Four pivots join the two racking links of a drawout breaker to their cranks below and their cams above. All four are the same part, so 80,000 a year.

Each stud is fixed in a steel crank or cam, 5 mm thick, with a 12 mm hole. Beside it, 0.3 mm off its face, swings a link 4 mm thick with a 14 mm bore. The stud must keep the link on. The breaker's side is 7.9 mm from the crank's face, so nothing may reach that far. The stud is fitted from that side.

Cranks turn 100° and cams 59°, by hand, greased. The worst load is a short circuit: each link then pushes with 4.9 × 56/37.5 = 7.3 kN while standing still. Friction in the pivots helps to hold the crank at that moment, so don't make the bearing small.

A fault's 7.3 kN on a 4 mm link sets the diameters. The journal is 13.84 mm, 0.16 under the bore, so the pressure is 7300/(13.84 × 4) = 132 MPa. The link's middle stands 2.3 mm off the crank, which bends the 12 mm shank with 7300 × 2.3/170 = 99 MPa. Both suit cold-worked C10C. The large journal also gives friction a longer arm: at 0.1 it is worth 0.7 mm.

The shank is 5 mm long, flush with the far side of the crank. It is 0.03 mm over its hole, so that it presses in and can't turn. The step up to the journal seats on the crank's face and sets the depth.

The journal is 4.5 long, which leaves the link 0.5 mm of play in all. A 17 mm head, 1.5 thick, overlaps the bore by 1.5 mm all round. Altogether 6 mm stand out, 1.9 short of the breaker.

At 80,000 a year I have it cold headed and zinc plated, with no turning.

The model, in build123d:

```python
"""Link stud."""

from math import dist
from build123d import *

ADD = Mode.ADD
TIGHT = 0.03  # interference of pressed studs
PLAY = 0.08  # clearance of pins and journals
RACKING_LINK_T = 4
LINK_STUD_D = 12
LINK_BORE = 14


def outline(*corners):
    """A polygon; a corner's third number is its radius."""
    with BuildSketch() as sketch:
        Polygon(*[c[:2] for c in corners], align=None)
        for radius in sorted({c[2] for c in corners if len(c) > 2}):
            fillet([v for v in sketch.vertices() if any(c[2:] == (radius,) and dist(c[:2], (v.X, v.Y)) < 1e-6 for c in corners)], radius)
    return sketch.sketch


def spin(*profile, mode=ADD):
    """Revolves (radius, z) corners about Z."""
    revolve(Plane.XZ * outline(*profile), Axis.Z, mode=mode)


def stepped(*steps, start=0, edge=0.3):
    """A round piece along Z: (diameter, length) for each step, with both ends chamfered."""
    profile, z = [], start
    for diameter, length in steps:
        profile += [(diameter / 2, z), (diameter / 2, z + length)]
        z += length
    first, last = profile[0][0], profile[-1][0]
    spin((0, start), (first - edge, start), (first, start + edge), *profile[1:-1], (last, z - edge), (last - edge, z), (0, z))


with BuildPart() as part:
    stepped((LINK_STUD_D + TIGHT, 5), (LINK_BORE - 2 * PLAY, RACKING_LINK_T + 0.5), (LINK_BORE + 3, 1.5), start=-5)

result = part.part
```
